- Keeps a claw's finger parallel while a crank swings it. Each finger has one of these above and one below.
- Datum: the M3 pivot on the palm. The M3 pivot on the finger is 30.5 mm away, equal to the crank's length.
- The other finger's link moves in mirror image in the same level. At the closing limit the finger pivots of the two are 7.34 mm apart.
- At that limit the crank's edge is 3.7 mm from the datum.
- Pull: 88 N for a pair with the servo stalled.
- Play along the link shows five times as large at the jaws.
- 80,000 a year.

Room at the closing limit sets the eyes. At 7.2 mm across they pass each other by 0.14 mm and the crank by 0.1 mm, and still leave 2 mm of metal round the hole.

The pull is small: 44 N on a waist of 3.2 x 2.5 mm is 5.5 MPa. The waist could be thinner for strength, but at 3.2 mm it's still wider than the sheet is thick, which suits blanking. It runs into the eyes with 1.5 mm fillets.

Since play is multiplied by five at the jaws, the holes are 3.1 mm on M3 screws. Both are used as pilots when the outline is blanked from 2.5 mm 5052-H32, which keeps the eyes centred on them. The link is symmetrical, so it can't be fitted the wrong way round.

The model, in build123d:

```python
"""Parallel link."""

from build123d import *

PLATE = 2.5
PIVOT_D = 3.1  # close on M3, since play at a pivot shows five times at the jaw
CRANK = 30.5
EYE_D, LINK_W, LINK_BLEND_R = 7.2, 3.2, 1.5

with BuildPart() as link:
    with BuildSketch() as plan:
        Rectangle(CRANK, LINK_W, align=(Align.MIN, Align.CENTER))
        with Locations((0, 0), (CRANK, 0)):
            Circle(EYE_D / 2)
        fillet(plan.vertices().filter_by(lambda v: abs(abs(v.Y) - LINK_W / 2) < 0.01), LINK_BLEND_R)
    extrude(amount=PLATE)
    with Locations((0, 0, PLATE), (CRANK, 0, PLATE)):
        Hole(PIVOT_D / 2)

result = link.part
```
